Design the wall that closes the front end of a robot's box body. It stands on the floor plate, carries the nose in front and the computer behind, and supports the lid and the two top rails.

Measure from the body's middle, the floor's top and the body's front plane. M3 screws come up through the floor at ±92 mm, 11 mm back. From above come M3 screws at ±73, 15 mm back, and ±93, 12 mm back; the parts they hold rest at 87 mm height. The nose has two M3 threads, facing back, at ±56 and 78 mm up. The computer board's M2.5 holes are 58 × 49 mm apart, round a point 50 mm up. The camera's lead passes at 58 mm from the middle, 64 mm up.

The side panels' inner faces are at ±109.5 mm. From 5 mm back their lugs reach in to ±101. The lid may bring 20 N. We build three a year.

One sheet can do all of this: a channel with its web across the body, one flange on the floor and one under the lid. I use 1.5 mm 5052-H32, which takes a tight bend, cut by laser and bent twice. Three a year justify no tool.

The flanges are 200 mm wide, so they pass between the panels' lugs. The web has ears that run on to 218.4 mm, 0.3 mm short of each side panel, and so close the corners. The ears stop 5 mm short of top and bottom, which keeps them clear of the bends.

The lower flange is 17 mm long and the upper 22, enough for the screws at 11 and at 12 to 15 mm. Sheet this thin holds no thread, so the flanges have 4.2 mm holes for M3 clinch nuts, and the web has the same size for the computer's standoffs. Two openings of 42 × 56 mm lighten the web, and one passes the camera's lead. A third, 44 × 40 mm, lies behind the computer.

The part in OpenSCAD (millimetres):

```openscad
// Front bulkhead.
// Carries the nose in front and the computer behind.

$fn = 96;
eps = 0.01;

CLEAR_3 = 3.4;
CLINCH_3 = 4.2;  // shank
STANDOFF_D = 4.2;
BEND_RELIEF = 2;
BODY_HALF_L = 228;
BODY_HALF_W = 112;
WALL_H = 87;
BULKHEAD_T = 1.5;
BULKHEAD_R = 1.5;
BULKHEAD_HALF = 100;
BULKHEAD_FOOT = 17;
FOOT_SCREW = [92, 11];
END_FLANGE = 22;
SIDE_OPENING_AT = 72;
SIDE_OPENING = [42, 56];
MID_OPENING = [44, 40];
PANEL_T = 2.5;
LID_L = 152;
LID_SCREW = [73, 61];
TOP_RAIL_SCREW = 93;
TOP_RAIL_SCREWS = [-216, -LID_L / 2, LID_L / 2, 216];
NOSE_SCREWS = [for (s = [1, -1]) [s * 56, 78]];
COMPUTER_HOLES = [58, 49];
COMPUTER_Z = 50;

module rounded_rectangle(size, r) {
    offset(r = r)
        square([size[0] - 2 * r, size[1] - 2 * r], center = true);
}

// A bent sheet seen along its bends: the web's back at x = 0, flanges of these lengths toward +x, inner radius r.
module channel_section(t, r, height, bottom, top) {
    intersection() {
        translate([height, height / 2])
            difference() {
                rounded_rectangle([2 * height, height], r + t);
                rounded_rectangle([2 * height - 2 * t, height - 2 * t], r);
            }
        polygon([[0, 0], [bottom, 0], [bottom, height / 2], [top, height / 2], [top, height], [0, height]]);
    }
}

FOOT_NUTS = [for (s = [1, -1]) [s * FOOT_SCREW[0], FOOT_SCREW[1]]];
LID_NUT = LID_L / 2 - LID_SCREW[1];
END_NUTS = [
    for (s = [1, -1])
        for (p = [[LID_SCREW[0], LID_NUT], [TOP_RAIL_SCREW, BODY_HALF_L - TOP_RAIL_SCREWS[3]]])
            [s * p[0], p[1]]
];

module nut_holes(nuts, z) {
    for (p = nuts)
        translate([p[0], p[1], z])
            cylinder(d = CLINCH_3, h = 2 * BULKHEAD_T + 2 * eps, center = true);
}

// A channel across the body, the web's back at y = 0. Its ears reach the side panels.
// The children are the openings in the web, drawn in x and z.
module bulkhead(flange, nuts) {
    difference() {
        union() {
            rotate([90, 0, 90])
                linear_extrude(height = 2 * BULKHEAD_HALF, center = true)
                    channel_section(BULKHEAD_T, BULKHEAD_R, WALL_H, BULKHEAD_FOOT, flange);
            translate([0, BULKHEAD_T, WALL_H / 2])
                rotate([90, 0, 0])
                    linear_extrude(height = BULKHEAD_T)
                        rounded_rectangle([
                            2 * (BODY_HALF_W - PANEL_T) - 0.6,
                            WALL_H - 2 * (BULKHEAD_T + BULKHEAD_R + BEND_RELIEF)
                        ], 2);
        }
        translate([0, BULKHEAD_FOOT, 0])
            rotate([90, 0, 0])
                linear_extrude(height = BULKHEAD_FOOT + eps)
                    children();
        nut_holes(FOOT_NUTS, 0);
        nut_holes(nuts, WALL_H);
    }
}

module openings() {
    for (s = [1, -1])
        translate([s * SIDE_OPENING_AT, WALL_H / 2])
            rounded_rectangle(SIDE_OPENING, 6);
    translate([0, COMPUTER_Z]) {
        rounded_rectangle(MID_OPENING, 6);
        for (x = [-1, 1], y = [-1, 1])
            translate([x * COMPUTER_HOLES[0] / 2, y * COMPUTER_HOLES[1] / 2])
                circle(d = STANDOFF_D);
    }
    for (p = NOSE_SCREWS)
        translate(p)
            circle(d = CLEAR_3);
}

bulkhead(END_FLANGE, END_NUTS)
    openings();
```
